Leads of 4 to 7 mm rise through a round-ended slot, 46 x 20 mm, in a laser-cut aluminium deck 1.9 mm thick, inside a robot that rattles over door sills. The bare edge would chafe them. Line the slot, leave the leads as much of it as possible, and give them a point where a cable tie can take their weight just above the deck. The deck has no holes for fixings beside the slot. There are two slots in a robot, so 100 pieces a year.

With no screw holes to use, the liner sits in the slot by its own lip and is glued. The lip is 2 mm thick and overlaps the deck by 2.5 mm all round. The sleeve below it is 0.3 mm smaller than the slot on every side, for glue and for the scatter of a printed part. It reaches 2 mm past the deck's underside, so no lead touches the cut edge from either direction.

Walls of 1.4 mm leave an opening of 42.6 × 16.6 mm.

The tie needs something upright to hold. On one long side I raise an ear 16 mm wide to 12 mm above the deck, with a 6 × 5 mm window for the tie. The ear stands outside the opening and takes no room from the leads.

Lip, sleeve and windowed ear come out of a PA12 powder bed in one piece, with no tool for so small a number.

CAD program (FreeCAD, mm):

```python
"""Trunk collar."""

import FreeCAD as App
import Part
from FreeCAD import Vector

DECK_T = 1.9
BOND = 0.2  # glue line; the sleeve is 1.5 times this smaller than the slot on every side
TRUNK = (46, 20)
COLLAR_WALL = 1.4
COLLAR_LIP = 2.5


def block(x, y, z):
    """A box between two values on each axis."""
    return Part.makeBox(abs(x[1] - x[0]), abs(y[1] - y[0]), abs(z[1] - z[0]),
                        Vector(min(x), min(y), min(z)))


def slot(length, width, z, height):
    """A round-ended bar along x, standing on z."""
    r = width / 2
    c = length / 2 - r
    wire = Part.Wire([
        Part.LineSegment(Vector(-c, -r, z), Vector(c, -r, z)).toShape(),
        Part.Arc(Vector(c, -r, z), Vector(c + r, 0, z), Vector(c, r, z)).toShape(),
        Part.LineSegment(Vector(c, r, z), Vector(-c, r, z)).toShape(),
        Part.Arc(Vector(-c, r, z), Vector(-c - r, 0, z), Vector(-c, -r, z)).toShape(),
    ])
    return Part.Face(wire).extrude(Vector(0, 0, height))


size = TRUNK
deep = DECK_T + 2
high = 2

length, width = size[0] - 3 * BOND, size[1] - 3 * BOND
liner = slot(length, width, -deep, deep + high)
liner = liner.fuse(slot(size[0] + 2 * COLLAR_LIP, size[1] + 2 * COLLAR_LIP, 0, 2))
liner = liner.fuse(block((-8, 8), (width / 2 - COLLAR_WALL, size[1] / 2 + COLLAR_LIP), (0, high + 10)))
liner = liner.removeSplitter()
liner = liner.cut(block((-3, 3), (0, size[1]), (high + 2, high + 7)))
liner = liner.cut(slot(length - 2 * COLLAR_WALL, width - 2 * COLLAR_WALL, -deep, deep + high + 10))

result = liner.removeSplitter()
Part.show(result)
```
